Cables rise from a machine's deck to its bridge in an open channel in the inner face of each column. The channel needs a lid that keeps them in and can be taken off to add a lead.

Measured from the column's front edge (y) and the deck (z):
- Channel: y 53 to 95, from the deck upward.
- M3 threads in the column's flat face: y 35 and 101, at z 12, 112 and 212.
- The column is 130 mm deep.
- The bridge's lower cover is at z 262.
- Left and right columns have the same pattern, mirrored.
- Load: cables pressing lightly outward.
- 400 a year.

Nothing presses hard on this lid, so it is a flat sheet without bends: 1.5 mm DC01 steel, laser-cut and zinc-plated. Being flat, the same piece fits both columns.

It is 82 mm wide, from y 27 to 109. That puts its edges 8 mm outside the holes' centres and covers the channel with room on both sides. Its 258 mm height runs from 2 mm above the deck to 2 mm below the bridge's cover, so it can be lifted straight off after six screws. The holes are 3.4 mm, and the corners are rounded to 2 mm for the hands that work around it.

CAD program (build123d, mm):

```python
"""Duct cover.

The numbers below are in the machine's coordinates: the column's front edge is at y 373 and the deck at z 190.
The finished piece has its origin at its lower front corner, in the middle of its thickness: y 27, z 2 in the brief.
"""

from functools import cache, wraps
from build123d import *

UP = (0, 0, 1)
RIGHT = (1, 0, 0)
REAR = (0, 1, 0)
CUT = Mode.SUBTRACT
CLEAR = {3: 3.4, 4: 4.5, 5: 5.5, 6: 6.6, 8: 9}
SHEET = 1.5
DUCT_COVER_Y, DUCT_COVER_Z = (400, 482), (192, 450)
DUCT_SCREWS = [(y, z) for y in (408, 474) for z in (202, 302, 402)]


def drawn_at(*origin):
    """For a piece that is dimensioned from the machine's datums: it is kept about this origin of its own, and .place puts it back."""
    def wrap(make):
        @cache
        @wraps(make)
        def about_origin():
            return make().translate(-Vector(origin), transform=True)
        about_origin.place = [Pos(*origin)]
        return about_origin
    return wrap


def span(size, middle=0):
    return middle - size / 2, middle + size / 2


def spots(points, out):
    """Locations on a face whose outward normal is out."""
    return [Plane(Vector(p), x_dir=REAR if abs(Vector(out).X) > 0.9 else RIGHT, z_dir=out).location for p in points]


def block(xs, ys, zs, mode=Mode.ADD, r=0, along=2):
    """A block between three pairs of planes; r rounds its edges along x (0), y (1) or z (2)."""
    size, middle = [abs(b - a) for a, b in (xs, ys, zs)], [(a + b) / 2 for a, b in (xs, ys, zs)]
    with BuildSketch((Plane.YZ, Plane.ZX, Plane.XY)[along]) as outline:
        u, v = size[(along + 1) % 3], size[(along + 2) % 3]
        RectangleRounded(u, v, r) if r else Rectangle(u, v)
    middle[along] -= size[along] / 2
    extrude(Pos(*middle) * outline.sketch, amount=size[along], dir=(RIGHT, REAR, UP)[along], mode=mode)


def drill(points, out, d, depth):
    with Locations(*spots(points, out)):
        Cylinder(d / 2, depth, align=(Align.CENTER, Align.CENTER, Align.MAX), mode=CUT)


@drawn_at(0, DUCT_COVER_Y[0], DUCT_COVER_Z[0])
def make_duct_cover():
    with BuildPart() as cover:
        block(span(SHEET), DUCT_COVER_Y, DUCT_COVER_Z, r=2, along=0)
        drill([(SHEET / 2, y, z) for y, z in DUCT_SCREWS], RIGHT, CLEAR[3], SHEET)
    return cover.part


result = make_duct_cover()
```
